Design the face of the control field on a robotic mower. It covers three push switches and a display, and keeps rain out of the room below them.

It lies on a flat field of the top panel, 66 by 66 mm. From the field's centre, with y toward the nose, the panel has three round openings of 15 mm at (−19, 19), (0, 19) and (19, 19). A display window of 40 by 13 mm is centred at (0, −10). Fingers press through the round openings; the display must be readable through the face.

Expect sun, hose water and wet gloves. Quantity: 60,000 a year.

One unbroken foil does all three jobs: it bends under a finger, lets the display show through and has no gap for water. Separate rubber keys would each need a seal.

I take PET, 0.2 mm thick, thin enough to give over a 15 mm opening. It must be a UV-stabilised outdoor grade: in the sun plain PET yellows over the display and turns brittle, until it cracks where fingers bend it and lets the rain in. It is cut on a steel-rule die, which is cheap and makes a clean edge in foil.

The piece is 62 mm square, so 2 mm of the field shows all round and placing it needs no great care. The outermost key openings end 19 + 7.5 = 26.5 mm from the centre, which leaves 4.5 mm of bonded foil to the edge. That strip is the seal at its narrowest. Corners have a radius of 5 mm, since a sharp corner of a glued foil is where it starts to peel.

CAD program (CadQuery, mm):

```python
"""Keypad."""

import cadquery as cq

KEYPAD_W = 62
KEYPAD_L = 62
KEYPAD_T = 0.2

result = (
    cq.Workplane("XY")
    .box(KEYPAD_W, KEYPAD_L, KEYPAD_T, centered=(True, True, False))
    .edges("|Z")
    .fillet(5)
)
```
